A float holds up the first length of a pool robot's cable, so that it doesn't trail under the brushes. Two identical halves close round the cable; design one.
- Cable: 13 mm diameter, soft jacket, running straight through the float's long axis. The float mustn't slide along it.
- The float holds at least 0.15 litre of closed-cell foam, which must not turn inside it.
- Its outside is smooth, with no corner to catch on a ladder, and no more than 160 mm long and 80 mm across.
- It goes onto a cable whose plug is already moulded on, by hand, without tools or loose parts.
- Sun, chlorinated water, knocks on the pool's edge.
- The mould has no slides.
- 40,000 halves a year.

One mould serves both halves if each carries hooks on one side and catches on the other. Turned over about the cable, every hook meets a catch. There are four of each, at 21 and 60 mm from the middle.

Without slides, a snap's undercut needs another way out. The mould's cavity reaches each one through a small window in the skin, on faces angled by 3°. The windows also let water in and out, so only the foam gives lift.

The outside is an egg, 72 mm across and 140 mm long, with a 2.5 mm wall. ASA takes the sun and the knocks.

Two ribs, 32 mm each side of the middle, cradle the cable. Their bore is 12.2 mm, so they squeeze the 13 mm jacket by 0.4 mm a side and hold the float in place. The room between them takes about 0.19 litre of foam in the two halves, and a small rib under the crown keeps it from turning.

CAD program (FreeCAD, mm):

```python
"""Float half."""

import math
import FreeCAD as App
import Part
from FreeCAD import Vector

DRAFT = 1  # degrees, where lean() is given no other angle
DEEP_DRAFT = 0.6  # degrees, on the ribs that cradle the cable
THIN = 2.5
RIB_ROOT = 0.7
SEAT_ROOT = 0.5
CABLE_D = 13
FLOAT_D = 72
FLOAT_L = 140
FLOAT_RIB_X, SNAP_X = 32, (-60, -21, 21, 60)
SNAP_W, SNAP_IN, SNAP_Z, SNAP_BITE, SHUT_OFF = 4, 4.8, 3.5, 0.7, 3  # each snap is moulded through a window in the skin
SILL_DEPTH, LINTEL_DEPTH = 1.4, 6.3  # where the skin ends at a catch's window, behind the seam; each leaves a land of about 1 mm
FLOAT_GRIP = CABLE_D - 0.8  # the cradles squeeze the jacket


def lean(height, draft=DRAFT):
    return abs(height) * math.tan(math.radians(draft))


def rounded_rectangle(z, x, y, r):
    k = r * (1 - math.sqrt(0.5))
    curves = [
        Part.LineSegment(Vector(r - x, -y, z), Vector(x - r, -y, z)),
        Part.Arc(Vector(x - r, -y, z), Vector(x - k, k - y, z), Vector(x, r - y, z)),
        Part.LineSegment(Vector(x, r - y, z), Vector(x, y - r, z)),
        Part.Arc(Vector(x, y - r, z), Vector(x - k, y - k, z), Vector(x - r, y, z)),
        Part.LineSegment(Vector(x - r, y, z), Vector(r - x, y, z)),
        Part.Arc(Vector(r - x, y, z), Vector(k - x, y - k, z), Vector(-x, y - r, z)),
        Part.LineSegment(Vector(-x, y - r, z), Vector(-x, r - y, z)),
        Part.Arc(Vector(-x, r - y, z), Vector(k - x, k - y, z), Vector(r - x, -y, z)),
    ]
    return Part.Wire([curve.toShape() for curve in curves])


def slab(*rows):
    """A body through rounded rectangles (z, half length, half width, corner radius), straight from one to the next."""
    return Part.makeLoft([rounded_rectangle(*row) for row in rows], True, True)


def above(shape, height):
    """What of a shape lies above a height."""
    size = 2 * FLOAT_L
    return shape.common(Part.makeBox(size, size, size, Vector(-size / 2, -size / 2, height)))


def egg(inset=0.0):
    a, b = FLOAT_L / 2 + 1 - inset, FLOAT_D / 2 - inset
    ellipse = Part.Ellipse(Vector(a, 0, 0), Vector(0, 0, b), Vector(0, 0, 0))
    arc = Part.ArcOfEllipse(ellipse, math.pi, 2 * math.pi).toShape()
    axis = Part.LineSegment(Vector(a, 0, 0), Vector(-a, 0, 0)).toShape()
    return Part.Face(Part.Wire([arc, axis])).revolve(Vector(0, 0, 0), Vector(1, 0, 0), 360)


def snaps(side):
    """Places on the seam, each with X along the skin's normal: hooks on one side (1), catches on the other (-1)."""
    a, b = FLOAT_L / 2 + 1, FLOAT_D / 2
    spots = [(x, side * b * math.sqrt(1 - (x / a) ** 2)) for x in SNAP_X]
    return [
        App.Placement(Vector(x, y, 0), App.Rotation(Vector(0, 0, 1), math.degrees(math.atan2(y / b ** 2, x / a ** 2))))
        for x, y in spots
    ]


def snap_post(inner, outer, low, high=FLOAT_D / 2, width=SNAP_W):
    """A post between two depths under the skin, which widens from low to high by the angle of a shut-off; it runs downward if low lies above high."""
    flare = lean(high - low, SHUT_OFF)
    post = Part.makeWedge(
        -inner, 0, -width / 2, -width / 2 - flare, -inner - flare,
        -outer, abs(high - low), width / 2, width / 2 + flare, -outer + flare,
    )
    post.Placement = App.Placement(Vector(0, 0, low), App.Rotation(Vector(1, 0, 0), 90 if high > low else -90))
    return post


def egg_height(place, depth, inset=0.0):
    """The height of the skin, or of a face inset under it, that far behind a place on the seam."""
    point, a, b = place.multVec(Vector(-depth, 0, 0)), FLOAT_L / 2 + 1 - inset, FLOAT_D / 2 - inset
    return b * math.sqrt(1 - (point.x / a) ** 2 - (point.y / b) ** 2)


def catch_window(place):
    """The way of the mould's blade down to a catch. The skin below it ends in a flat sill."""
    window = above(snap_post(SNAP_IN - 0.1, -2, SNAP_Z), egg_height(place, SILL_DEPTH))
    window = window.fuse(snap_post(SNAP_IN - 0.1, THIN + 0.1, SNAP_Z)).removeSplitter()
    return window.transformed(place.toMatrix())


def catch_relief(place):
    """Cut from inside, so that the skin above a catch's window ends in a flat lintel."""
    relief = snap_post(LINTEL_DEPTH + 2, SNAP_IN + 0.2, egg_height(place, LINTEL_DEPTH, THIN), SNAP_Z + 1, SNAP_W + 3)
    return relief.transformed(place.toMatrix())


def float_windows():
    hook = snap_post(SNAP_IN, -2, -SNAP_Z)
    return [hook.transformed(place.toMatrix()) for place in snaps(1)] + [catch_window(place) for place in snaps(-1)]


def float_key(play=0.0):
    """A rib under the crown that keeps the foam from turning; with play, its slot."""
    return slab((FLOAT_D / 2 - 12 - play, 15 + play, 0.6 + play, 0.3), (FLOAT_D / 2, 15.5 + play, 0.8 + play, 0.3))


def cradle(x):
    """A rib across the float, thicker towards the crown."""
    y, low, high = -FLOAT_D / 2, -1, FLOAT_D / 2 - 1
    foot = 1.4 / 2
    head = foot + lean(high - low, DEEP_DRAFT)
    profile = Part.makePolygon([
        Vector(x - foot, y, low),
        Vector(x + foot, y, low),
        Vector(x + head, y, high),
        Vector(x - head, y, high),
        Vector(x - foot, y, low),
    ])
    return Part.Face(profile).extrude(Vector(0, FLOAT_D, 0))


tip, barb = -SNAP_Z - 3.5, SNAP_IN - 0.1 - SNAP_BITE
hook = snap_post(SNAP_IN + 1.3, barb + lean(3.5, SHUT_OFF), tip, width=SNAP_W - 2 * lean(3.5, SHUT_OFF))
# the slope that leads the hook in
slope_z = -SNAP_Z - 0.6
slope = Part.makePolygon([
    Vector(-barb - 2, -5, slope_z - 5),
    Vector(-barb + 2, -5, slope_z - 5),
    Vector(-barb + 2, -5, slope_z + 5),
    Vector(-barb - 2, -5, slope_z - 5),
])
hook = hook.cut(Part.Face(slope).extrude(Vector(0, 10, 0)))
catch = snap_post(SNAP_IN - 0.1 - lean(SNAP_Z, SHUT_OFF), 1.5, 0, SNAP_Z, SNAP_W - 2 * lean(SNAP_Z, SHUT_OFF))
fittings = [hook.transformed(place.toMatrix()) for place in snaps(1)]
fittings += [catch.transformed(place.toMatrix()) for place in snaps(-1)]
fittings = [fitting.common(egg(1)) for fitting in fittings]

room = egg(THIN)
for x in (-FLOAT_RIB_X, FLOAT_RIB_X):  # cradles for the cable
    room = room.cut(cradle(x))
room = room.cut(float_key())

half = above(egg().cut(room), 0)
# the cradles' roots in the skin, then the key's
rib_roots = [
    e for e in half.Edges
    if e.BoundBox.ZMax > 1 and abs(e.BoundBox.Center.x) > FLOAT_RIB_X - 2
]
half = half.makeFillet(RIB_ROOT, rib_roots)
key_roots = [e for e in half.Edges if e.BoundBox.ZMin > FLOAT_D / 2 - 6]
half = half.makeFillet(SEAT_ROOT, key_roots)

cable = Part.makeCylinder(FLOAT_GRIP / 2, FLOAT_L + 10)
cable.Placement = App.Placement(Vector(-(FLOAT_L + 10) / 2, 0, 0), App.Rotation(Vector(0, 1, 0), 90))
half = half.cut(cable)
half = half.multiFuse(fittings).removeSplitter()
half = half.cut(float_windows())
half = half.cut([catch_relief(place) for place in snaps(-1)]).removeSplitter()

result = half
Part.show(result)
```
